Three plastic sliders side by side on a car cassette player's deck carry the head and two rollers, and must be kept flat on the plate without rattling while they slide 3.8 mm. Measured from the middle slider's centre line, the sliders lie at 0 and 24 mm to each side; each is 8.6 mm wide with its top 3.8 mm above the plate, and that top is solid only along its two edges, 1.6 mm wide. Two posts 12 mm to each side, with 3 mm shoulders, have heads whose undersides are 3.5 mm above the plate, and 4 mm is free on either side of the posts' line; each outer slider needs about 1 N and the middle one 2 to 4 N, since more would rob the rollers of pressure, and 200,000 sets are built a year.

One flat spring can press all three sliders. It rests on their tops, and the two posts pull it down between them. That needs no bends, so it is stamped from stainless 301 spring strip, 44 x 6 x 0.15 mm, with two 3.2 mm holes.

Under the posts' heads its underside is at 3.35 mm, 0.45 mm below the sliders' tops. As a beam over spans of 15.4 mm this gives about 1.1 N on each outer slider and about 3.3 N on the middle one. Force grows with the cube of thickness, and thicker strip is also pushed down further, so 0.2 mm strip would press 2.6 times as hard.

The ends reach 22 mm, 0.7 mm past the outer sliders' inner solid edges, so they can't drop off them. The weakest section is beside a hole, where 2.8 mm of width is left: 8.4 N mm there gives about 800 MPa, which calls for hard-rolled strip.

The part in FreeCAD (millimetres):

```python
"""Carrier leaf. Flat when free. Two posts draw it down between the carriers, which it so presses on the plate: 3.3 N on the head, 1.1 N on each roller.

y = 0 is the middle slider's centre line, x = 51.5 the posts' line, and z = 0 the leaf's underside."""

import FreeCAD as App
import Part
from FreeCAD import Vector

LEAF_POSTS = [(51.5, -12), (51.5, 12)]
LEAF_T = 0.15
LEAF_W = 6
RUN = 3.2

leaf = Part.makeBox(LEAF_W, 44, LEAF_T, Vector(LEAF_POSTS[0][0] - LEAF_W / 2, -22, 0))
corners = [e for e in leaf.Edges if e.BoundBox.ZLength > LEAF_T / 2]
leaf = leaf.makeFillet(1, corners)

holes = [Part.makeCylinder(RUN / 2, LEAF_T, Vector(x, y, 0)) for x, y in LEAF_POSTS]
result = leaf.cut(holes)
Part.show(result)
```
